A drone's radio works at 2.4 and 5.8 GHz, next to a satellite receiver and a gyro that must not hear it. The radio's circuit needs a cover on the main board.

From the centre of the radio's area, on the board's top face:
- Clear room inside: at least 14.5 × 9.5 mm and 1.4 mm high.
- Antenna sockets stand 11.3 mm to either side. A weight on foam hangs 3 mm over the board, from 7.4 mm ahead. A switch begins 8.6 mm behind.
- The cover must join the board's ground on all four sides, in the same oven pass as the other parts.
- No opening longer than 5 mm, a tenth of the wavelength at 5.8 GHz.
- Hot air and flux vapour must get out during soldering.
- As light as is practical.
- 1,000,000 a year.

Nickel silver takes solder without plating, so a stamped cover can go through the oven with the rest of the board. Strip of 0.2 mm is enough, since the cover carries no load.

It is a lid, 16 × 11 mm and 1.8 mm high, with four walls bent down. That leaves 15.6 × 10.6 × 1.6 mm inside. The walls stop 0.8 mm short of each corner, so they bend freely without tearing. The gaps there are about 1 mm wide and 1.8 mm high, well below the 5 mm limit.

A progressive die pierces, notches, bends and cuts off each cover. The strip carries it by the middle of its end walls, which leaves a 3 mm notch in each, also within the limit. Two 1.5 mm holes in the lid let hot air and vapour out. The plain area between them gives a placing nozzle its grip.

The model, in FreeCAD:

```python
"""Shield can. A lid with four walls bent down; the end walls are notched where the strip carries it."""

import FreeCAD as App
import Part
from FreeCAD import Vector

CAN_SIZE = (16, 11)
CAN_H = 1.8
CAN_T = 0.2
CAN_NOTCH, CAN_HOLE_X, CAN_HOLE_D = 3, 4.5, 1.5


def rounded_block(span, length, height, radius):
    """A block on z = 0, centred in x and y, with its two top edges along y rounded."""
    block = Part.makeBox(span, length, height, Vector(-span / 2, -length / 2, 0))
    edges = [
        e for e in block.Edges
        if abs(e.CenterOfMass.y) < 1e-6 and abs(e.CenterOfMass.z - height) < 1e-6
    ]
    return block.makeFillet(radius, edges)


def channel(span, length):
    """A strip of lid with a wall bent down at each end of its span."""
    outer = rounded_block(span, length, CAN_H, 2 * CAN_T)
    inner = rounded_block(span - 2 * CAN_T, length + 2, CAN_H - CAN_T, CAN_T)
    return outer.cut(inner)


end_walls = channel(CAN_SIZE[0], CAN_SIZE[1] - 8 * CAN_T)
side_walls = channel(CAN_SIZE[1], CAN_SIZE[0] - 8 * CAN_T)
side_walls.rotate(Vector(0, 0, 0), Vector(0, 0, 1), 90)
can = end_walls.fuse(side_walls).removeSplitter()

cutters = []
for side in (-1, 1):
    cutters.append(Part.makeBox(
        8 * CAN_T, CAN_NOTCH, CAN_H + 2,
        Vector(side * CAN_SIZE[0] / 2 - 4 * CAN_T, -CAN_NOTCH / 2, -1),
    ))
    cutters.append(Part.makeCylinder(CAN_HOLE_D / 2, CAN_H + 2, Vector(side * CAN_HOLE_X, 0, -1)))
can = can.cut(cutters).removeSplitter()

result = can
Part.show(result)
```
